A robot's column turns a little more than one circle, so its end stop is a loose pin that the column drags along. You design the piece in the base that guides this pin and stops it. Two of them, one above the other, share the load.

From the column's axis: the pin's journal is 36 mm in diameter and 25 long in each guide. It runs on radius 335, 37° to either side of the middle. The base's bore has radius 389. Its wall has holes for six M12 screws from outside, at ±8°, ±24° and ±40°, level with the journal's middle; 17 mm of each screw comes through. A turning flange reaches out to radius 285.

In a crash the pin presses with 70 kN, half on each guide. That is rare, and the guide should survive it. We need 600 a year.

Each guide takes 35 kN from the pin at one end of its travel. A flat arc of 25 mm S355 plate does this, laser-cut with its slot and then drilled and tapped in a jig.

The thickness matches the journal, so the pressure is 35,000 / (36 x 25) = 39 MPa. The slot is 36.6 mm wide and its round ends stop the pin at ±37°. Beside it remain 20.7 mm inside and 35.7 mm outside; in tension, at a screw hole, the two strips would see about 32 MPa.

The arc spans 94°, which leaves about 40 mm of steel beyond each slot end. Its outer edge follows the bore at 389, and its inner edge at 296 clears the turning flange by 11 mm. Six M12 threads, 21 deep, enter the outer edge; their drill points stop short of the slot.

The part in OpenSCAD (millimetres):

```openscad
// Drag guide.

$fn = 96;
eps = 0.1;
ARC_STEP = 0.5;  // degrees per facet of the large arcs

DRILL_POINT = 140;

BASE_BORE_R = 389;
GUIDE_INNER_R = 296;
GUIDE_T = 25;
GUIDE_SCREWS = [-40:16:40];

SCREW_D = 12;
PITCH = 1.75;
TAP_DRILL_D = 10.2;
THREAD = 21;

DRAG_R = 335;
DRAG_SWING = 37;
DRAG_D = 36;
DRAG_SLOT_W = DRAG_D + 0.6;
GUIDE_ARC = 94;

function polar(radius, angle) = radius * [cos(angle), sin(angle)];

function arc(radius, from, to) =
    let (n = ceil(abs(to - from) / ARC_STEP))
    [for (i = [0:n]) polar(radius, from + (to - from) * i / n)];

// A flat ring sector, centred on the x axis
module sector(inner, outer, angle) {
    polygon(concat(
        arc(outer, -angle / 2, angle / 2),
        arc(inner, angle / 2, -angle / 2)
    ));
}

module slot_arc(radius, swing, width) {
    sector(radius - width / 2, radius + width / 2, 2 * swing);
    for (s = [-1, 1])
        rotate(s * swing)
            translate([radius, 0])
                circle(d = width);
}

// A tapped blind hole down along -z, with its drill point
module tapped(size, drill, thread, pitch) {
    r = drill / 2;
    depth = thread + 2 * pitch;
    point = r / tan(DRILL_POINT / 2);
    rotate_extrude()
        polygon([
            [0, 1],
            [size / 2, 1],
            [size / 2, -thread],
            [r, -thread],
            [r, -depth],
            [0, -depth - point]
        ]);
}

// A place on a round wall, facing out of it
module radial(radius, angle, z) {
    rotate(angle)
        translate([radius, 0, z])
            rotate([0, 90, 0])
                children();
}

module guide() {
    difference() {
        linear_extrude(GUIDE_T)
            sector(GUIDE_INNER_R, BASE_BORE_R, GUIDE_ARC);

        translate([0, 0, -eps])
            linear_extrude(GUIDE_T + 2 * eps)
                slot_arc(DRAG_R, DRAG_SWING, DRAG_SLOT_W);

        for (angle = GUIDE_SCREWS)
            radial(BASE_BORE_R, angle, GUIDE_T / 2)
                tapped(SCREW_D, TAP_DRILL_D, THREAD, PITCH);
    }
}

guide();
```
